A drone's 2.13 kg battery, 76 wide and 190 long (mm), rests on this floor in the nose. Measured from the pack's centre, y aft, the floor is carried by cross webs at y -87, -14, 28 and 77. Stops stand 0.5 beyond the pack's ends, and the shell's ribs begin at x ±42.5. Two straps, 20 wide, pass down the pack's sides at y -48 and 47 and under the floor. A motor controller, 28 x 56, lies under it at y -49 and must lift out upward once the pack is removed. The hardest landing presses the pack down with 290 N. 120 floors a year are needed, for dry use.

A flat plate with openings is a job for the router, and needs no die. I take 2 mm phenolic laminate: it is stiff, light and doesn't conduct under a battery. A laser would char its edges, which then conduct, and give off harmful fumes. A 2 mm cutter makes the notches' inside corners, whose radius is 1 mm.

The plate is 84 x 190, which leaves 0.5 mm to the ribs at each side. Notches 4 deep and 23 wide let the straps run down flush with the pack, so they pull straight.

A window 50 x 60 stands over the controller, with 2 mm to spare at each end. A second one, 50 x 42, lies toward the rear. Between and beyond them, full-width lands rest on all four webs.

The weakest strips are 13 wide, between notch and window, over a span of about 72. If the load spreads evenly, each carries 55 N, which gives 55 x 72 / 8 = 495 N mm and 57 MPa. The laminate bears 100 MPa or more.

CAD program (CadQuery, mm):

```python
"""Battery floor."""

import cadquery as cq

STRAP_Y = (195, 290)
BATTERY, BATTERY_Y = (76, 190, 68), 243
CRUISE_ESC = (0, 194, 104)
SIDES = (1, -1)  # left, right

floor = cq.Workplane("XY").rect(BATTERY[0] + 8, BATTERY[1]).extrude(2).edges("|Z").fillet(8)

straps = (
    cq.Workplane("XY")
    .pushPoints([(side * (BATTERY[0] / 2 + 5), y - BATTERY_Y) for side in SIDES for y in STRAP_Y])
    .rect(10, 23)
    .extrude(2)
    .edges("|Z")
    .fillet(1)
)

# the cruise controller comes out through this window
cruise_window = (
    cq.Workplane("XY")
    .center(0, CRUISE_ESC[1] - BATTERY_Y)
    .rect(50, 60)
    .extrude(2)
    .edges("|Z")
    .fillet(8)
)
window = cq.Workplane("XY").center(0, 52).rect(50, 42).extrude(2).edges("|Z").fillet(8)

result = floor.cut(straps).cut(cruise_window).cut(window)
```
